At each end of a mower's rubber track a free-running wheel of 160 mm diameter guides the belt at up to 3.3 km/h and may for a moment carry the whole machine, 1,420 N, while the drive's peak of 120 N m, on the belt's 105 mm radius, pulls both runs of belt at the wheel with 1,140 N; together these load it with up to 3,000 N. From the wheel's middle plane, the track's two rows of guide lugs leave 14 mm to each side at their roots and reach 27 mm in from the tread; the wheel turns on two sealed 17 × 40 × 12 ball bearings whose inner faces lie 12 mm from that plane, held by 1.75 mm circlips for a 40 mm bore. The carrier's side walls stand 38 mm from the plane and its roof 36 mm above the axle, with a 30 mm wide slot for the rim; mud and wet grass are constant, and 2,000 wheels are needed a year.

A narrow rim on a wide hub is a natural casting, and at 2,000 a year one pattern is well used. Cast iron is ample for 3,000 N, which is under 7 N/mm² on the 8 mm web across the hub's 58 mm, and its tread wears well against rubber.

The rim is 24 mm wide, leaving 2 mm to each row of lugs and 3 mm in the slot. An 8 mm web joins it to the hub. The hub is 58 mm across: its 29 mm radius clears the roof by 7 mm and the lug tips, at 53 mm radius, by 24 mm. At 60 mm long it stays 8 mm from each side wall.

The hub is cast solid, then bored and turned. Each bearing is pressed into a 39.985 mm seat up to a 35 mm lip, 24 mm long, which sets the spacing. Grooves of 42.5 mm outside the bearings take the circlips. Tread and hub faces are turned too; web and rim sides stay as cast.

CAD program (CadQuery, mm):

```python
"""Idler."""

import cadquery as cq

IDLER_R = 80
WHEEL_W, WHEEL_RIM, WHEEL_WEB, HUB_R, HUB_L = 24, 9, 8, 29, 60  # rim's width and depth, web's thickness, hub's radius and length
BEARING_D = 40
BEARING_W = 12
BEARING_GAP = 24
BEARING_OUT = BEARING_GAP / 2 + BEARING_W
SEAT_D = BEARING_D - 0.015  # M7, a press fit
HUB_LIP_D, CIRCLIP_D, CIRCLIP_GROOVE = 35, 42.5, 1.85  # DIN 472 groove for a 40 bore


def round_off(body, radii, fillet):
    """Fillet the circular edges that have one of the radii."""
    return (
        body.edges("%CIRCLE")
        .filter(lambda e: any(abs(e.radius() - r) < 0.01 for r in radii))
        .fillet(fillet)
    )


def turned(half):
    """A round body from the upper half of its (r, z) outline."""
    profile = [*half, *((r, -z) for r, z in half[::-1])]
    return cq.Workplane("XZ").polyline(profile).close().revolve(360, (0, 0, 0), (0, 1, 0))


def wheel_casting(radius):
    """Hub, web and rim."""
    web, rim = WHEEL_WEB / 2, radius - WHEEL_RIM
    upper = [(0, HUB_L / 2), (HUB_R - 1, HUB_L / 2), (HUB_R, web), (rim, web), (rim + 0.5, WHEEL_W / 2), (radius, WHEEL_W / 2)]
    wheel = turned(upper)
    wheel = round_off(wheel, [HUB_R, rim], 4)
    return round_off(wheel, [rim + 0.5], 2)


radius = IDLER_R

seat, end, groove = SEAT_D / 2, HUB_L / 2, BEARING_OUT + CIRCLIP_GROOVE
half = [(HUB_LIP_D / 2, BEARING_GAP / 2), (seat, BEARING_GAP / 2), (seat, BEARING_OUT), (CIRCLIP_D / 2, BEARING_OUT), (CIRCLIP_D / 2, groove), (seat, groove),
        (seat, end - 1), (seat + 1, end), (0, end)]

result = wheel_casting(radius).cut(turned(half))
```
